A waterjet's reversing bucket swings 70° on two stainless pins, one each side. Design the bush between pin and bucket arm. There are two per boat, 24 a year.

Measure outward from the jet's centreline. The fixed casting's boss, 80 across, ends at 200. The bucket's arm runs from 202 to 230 and has a 46 mm bore. The pin is 39.95 mm in diameter, and its head starts at 231.5.

The worst load is 31 kN across one pin, at full power and hard over. The bush also takes the bucket's sideways push, so the aluminium arm never rubs on the boss. The bucket must always keep some end play, though the castings' widths may use up 0.5 mm of it.

It runs in sea water without grease, and it must insulate the stainless pin from the aluminium arm.

Sea water, no grease and electrical insulation together rule out bronze. I turn the bush from rod of phenolic laminate, a rudder-bearing grade that carries 45 MPa and runs wet.

It fills the arm's whole 28, so 31 kN bears on 28 × 40 at 28 MPa.

The outside is 0.14 larger than the 46 bore, for a press fit, with a small lead-in at the end. Pressing closes the bush's own bore by about as much. I bore it 40.3, which leaves about 40.16, or 0.2 play on the pin.

A flange, 60 across, stands between arm and boss. At 1.5 thick it leaves 0.5 of the 2 gap on each side, so 1.0 of end play in all. The bucket stops on the flanges while its arm is still 1.0 short of the pin's head, so the two metals don't touch there either. If the castings take 0.5 of the end play, the bucket still swings freely. A flange of 1.8 would leave 0.4, less than the castings may take, and the bucket could jam.

CAD program (FreeCAD, mm):

```python
"""Bucket bush. Z = 0 is the arm's inner face, 202 from the jet's centreline; Z runs outward."""

import FreeCAD as App
import Part
from FreeCAD import Vector

BUCKET_BUSH = dict(bore=40.3, seat=46, flange=60, flange_t=1.5, length=28)
BUSH_PRESS = 0.14
LEAD_IN = 0.5


def flanged_bush(bore, seat, flange, flange_t, length):
    inner, outer = bore / 2, (seat + BUSH_PRESS) / 2
    bush = Part.makeCylinder(flange / 2, flange_t, Vector(0, 0, -flange_t))
    bush = bush.multiFuse([
        Part.makeCylinder(outer, length - 1),
        Part.makeCone(outer, outer - LEAD_IN, 1, Vector(0, 0, length - 1)),
    ])
    bush = bush.cut(Part.makeCylinder(inner, length + flange_t + 2, Vector(0, 0, -flange_t - 1)))
    return bush.removeSplitter()


result = flanged_bush(**BUCKET_BUSH)
Part.show(result)
```
